At the tail of a cargo drone, one part has to hold the battery plug and two antennas. Datum: on the lower plate, midway between two 5 mm posts at x = ±11, with y forward. The upper plate is 26 mm above. The lower plate ends at y = −8.5; the upper has a notch 31.4 wide, its inner corners rounded to 1.2 mm, open behind y = −4.5.

The XT90 plug is 22 × 33 × 10.6 mm, with a grip recess 8 × 4 × 0.7 in each side, 20 mm from its lead end. Its two 6 mm leads, 11 mm apart, arrive just above the upper plate. It must face up and back, and take plugging and unplugging by hand. The video antenna, 170 mm long, needs a 1/4-36 jack with an 8 mm hexagon, pointing back. A dipole with a soft 4.2 mm sleeve and a 12 × 6 × 5 centre block lies crosswise. 400 a year are needed, for dry, dusty air up to 40 °C.

Cradle, jack wall and clips point three ways, which suits printing at 400 a year. PETG is tough enough to spring. The part is printed standing on its underside, and its side pockets and jack tunnel have steep roofs, so it needs no supports.

Two sleeves of 5.3 mm bore slip over the posts, 25.7 mm high so that the upper plate can close. The body is 31 mm wide, 0.2 mm clear of the notch on each side. Square front edges would foul the notch's rounded corners by 0.08 mm. Above the sleeves, these two edges are therefore rounded to 1 mm, which clears the corners by just over 0.2 mm.

The plug lies in an open cradle tilted up 38°, and shoulders behind it take the push. Each 3 mm side wall is slit free of the floor and carries a barb. Giving way by 0.7 mm, 19 mm from its root, strains it about 0.9%. A tapping screw through each wall then locks it.

The jack sits in a 2.5 mm wall, and a hexagonal tunnel keeps it from turning. The dipole's sleeve snaps through a 3.4 mm throat.

The model, in build123d:

```python
"""Tail fitting."""

import math
from build123d import *

UP = (Align.CENTER, Align.CENTER, Align.MIN)
SIDES = (-1, 1)
PLATE_GAP = 26
TAPPING_L = 9.5
TAPPING_PILOT = 1.8
TAPPING_CLEAR = 2.5
TAIL_NOTCH_Y = -149
STANDOFF_ROWS = [(22, 101.5), (15, 58.5), (15, -58.5), (22, -124), (11, -144.5)]
STANDOFF_D = 5
FITTING_HALF, FITTING_SLEEVE_D, FITTING_FIT = 15.5, 8.8, 0.3
FITTING_EDGE_R = 1  # the notch's own corners have 1.2
XT90_AT, XT90_TILT, XT90_SIZE = (-6.8, 36.5), 38, (22, 33, 10.6)  # standard face: XT90, pins 4.5 at 11
XT90_GRIP = (8, 4, 0.7)
XT90_GRIP_Z = 20
CRADLE_L, CRADLE_WALL_H, CRADLE_FLOOR = 30, 8, 4.5
CATCH_T, CATCH_ROOT, CATCH_SLIT = 3, 1, 0.8  # the cradle's walls as spring arms
CATCH_SCREW_DROP = 3  # under the plug
FITTING_POCKET, FITTING_WEB = [(-6, 2.5), (-17.5, 2.5), (-17.5, 7), (-14.4, 24), (-10.2, 28.5), (-6, 24)], 12  # one in each side, with a steep roof
LEAD_GAP_W, LEAD_GAP_UP = 18, 1.5  # between the shoulders behind the plug
SMA_AT, SMA_TILT, SMA_WALL = (-19, 15), 10, 2.5
SMA_AF = 8
DIPOLE_AT = (-24.5, 4)
DIPOLE_SLEEVE_D = 4.2
DIPOLE_BLOCK = (12, 6, 5)
FOOT_END, FOOT_H, CLIP_THROAT, COAX_HOLE_D = -29, 7, 3.4, 3


def tilted(at, tilt):
    """A place in the tail fitting whose z points to the rear and upward by tilt, and whose y is up."""
    return Location((0, *at), (90 - tilt, 0, 0))


XT90_PLACE, SMA_PLACE = tilted(XT90_AT, XT90_TILT), tilted(SMA_AT, SMA_TILT)
CATCH_X = (XT90_SIZE[0] + FITTING_FIT) / 2 + CATCH_T
CATCH_SCREWS = [XT90_PLACE * Location((side * CATCH_X, -XT90_SIZE[2] / 2 - CATCH_SCREW_DROP, XT90_GRIP_Z), (0, side * 90, 0)) for side in SIDES]

# slips over the last two standoffs, and holds the battery plug, the antenna jack and the dipole
def beside(place, up, along):
    point = (place * Pos(0, up, along)).position
    return point.Y, point.Z

width, _, thick = XT90_SIZE
deck, front = -thick / 2, TAIL_NOTCH_Y - STANDOFF_ROWS[-1][1] - 0.4
height = PLATE_GAP - FITTING_FIT
lip = deck + CRADLE_WALL_H
wall_foot = (SMA_AT[0] - (SMA_AT[1] - FOOT_H) * math.tan(math.radians(SMA_TILT)), FOOT_H)
with BuildPart() as fitting:
    with BuildSketch(Plane.YZ):
        with BuildLine():
            Polyline((-1, 0), (-1, height), (front, height), (front, beside(XT90_PLACE, lip, 0)[1] - 0.4), beside(XT90_PLACE, lip, 0), beside(XT90_PLACE, lip, CRADLE_L),
                     beside(XT90_PLACE, deck - CRADLE_FLOOR, CRADLE_L), beside(SMA_PLACE, 12, 0), wall_foot, (FOOT_END, FOOT_H), (FOOT_END, 0), close=True)
        make_face()
    extrude(amount=FITTING_HALF, both=True)
    # above the sleeves, the front edges are rounded to clear the corners of the upper plate's notch
    with BuildSketch(Plane.XY.offset(height)):
        with Locations([(side * FITTING_HALF, front) for side in SIDES]):
            Rectangle(2 * FITTING_EDGE_R, 2 * FITTING_EDGE_R)
        with Locations([(side * (FITTING_HALF - FITTING_EDGE_R), front - FITTING_EDGE_R) for side in SIDES]):
            Circle(FITTING_EDGE_R, mode=Mode.SUBTRACT)
    extrude(amount=PLATE_GAP, mode=Mode.SUBTRACT)
    with GridLocations(2 * STANDOFF_ROWS[-1][0], 0, 2, 1):
        Cylinder(FITTING_SLEEVE_D / 2, height, align=UP)
        Hole((STANDOFF_D + FITTING_FIT) / 2)
    for side in SIDES:
        with BuildSketch(Plane.YZ.offset(side * FITTING_WEB / 2)):
            Polygon(FITTING_POCKET, align=None)
        extrude(amount=FITTING_HALF, dir=(side, 0, 0), mode=Mode.SUBTRACT)
    # cradle: shoulders take the push of plugging in; each wall is slit free of the floor, and its square barb springs into a finger grip
    onward = (Align.CENTER, Align.MIN, Align.MIN)
    with Locations(XT90_PLACE):
        with Locations((0, deck, -FITTING_FIT / 2)):
            Box(width + FITTING_FIT, thick, 2 * CRADLE_L, align=onward, mode=Mode.SUBTRACT)
        with Locations((0, deck + LEAD_GAP_UP, -thick)):
            Box(LEAD_GAP_W, thick, thick, align=onward, mode=Mode.SUBTRACT)
        with Locations((0, deck - thick, CATCH_ROOT)):
            with GridLocations(width + FITTING_FIT - CATCH_SLIT, 0, 2, 1):
                Box(CATCH_SLIT, thick, CRADLE_L, align=onward, mode=Mode.SUBTRACT)
            with GridLocations(2 * CATCH_X + width, 0, 2, 1):
                Box(width, 2 * thick, CRADLE_L, align=onward, mode=Mode.SUBTRACT)
    grip_l, grip_h, grip_deep = XT90_GRIP
    with BuildSketch(Plane(XT90_PLACE).offset(XT90_GRIP_Z)):
        for side in SIDES:
            wall, tip, edge = side * (width + FITTING_FIT) / 2, side * (width / 2 - grip_deep), (grip_h - FITTING_FIT) / 2
            with BuildLine():
                Polyline((wall, -edge), (tip, -edge), (tip, edge / 3), (wall, edge), close=True)
            make_face()
    extrude(amount=(grip_l - FITTING_FIT) / 2, both=True)
    # a screw under the plug draws each wall against it, so that the barbs can't give
    with Locations(CATCH_SCREWS):
        CounterBoreHole(TAPPING_PILOT / 2, TAPPING_CLEAR / 2, CATCH_T + CATCH_SLIT / 2, TAPPING_L + 1.5)
    # the jack's hole, and a tunnel with a steep roof that keeps its hexagon from turning
    flat = (SMA_AF + 0.3) / 2
    corner = flat * math.tan(math.radians(30))
    with BuildSketch(Plane(SMA_PLACE).offset(-SMA_WALL)):
        Polygon((0, -2 * corner), (flat, -corner), (flat, corner), (0, corner + flat), (-flat, corner), (-flat, -corner), align=None)
    extrude(amount=-25, mode=Mode.SUBTRACT)
    with Locations(SMA_PLACE):
        Hole(6.6 / 2, 2 * SMA_WALL)
    # clips and pocket for the dipole, and the way of its lead
    with BuildSketch(Plane.YZ):
        with Locations(DIPOLE_AT):
            Circle((DIPOLE_SLEEVE_D + 0.1) / 2)
            Rectangle(CLIP_THROAT, FOOT_H - DIPOLE_AT[1], align=(Align.CENTER, Align.MIN))
    extrude(amount=FITTING_HALF, both=True, mode=Mode.SUBTRACT)
    with Locations((0, DIPOLE_AT[0] - 1, DIPOLE_AT[1] - DIPOLE_BLOCK[2] / 2)):
        Box(DIPOLE_BLOCK[0] + 0.4, DIPOLE_BLOCK[1] + 2.2, FOOT_H, align=UP, mode=Mode.SUBTRACT)
    with Locations((0, DIPOLE_AT[0], DIPOLE_AT[1] - 1)):
        Cylinder(COAX_HOLE_D / 2, -FOOT_END, rotation=(-90, 0, 0), align=UP, mode=Mode.SUBTRACT)

result = fitting.part
```
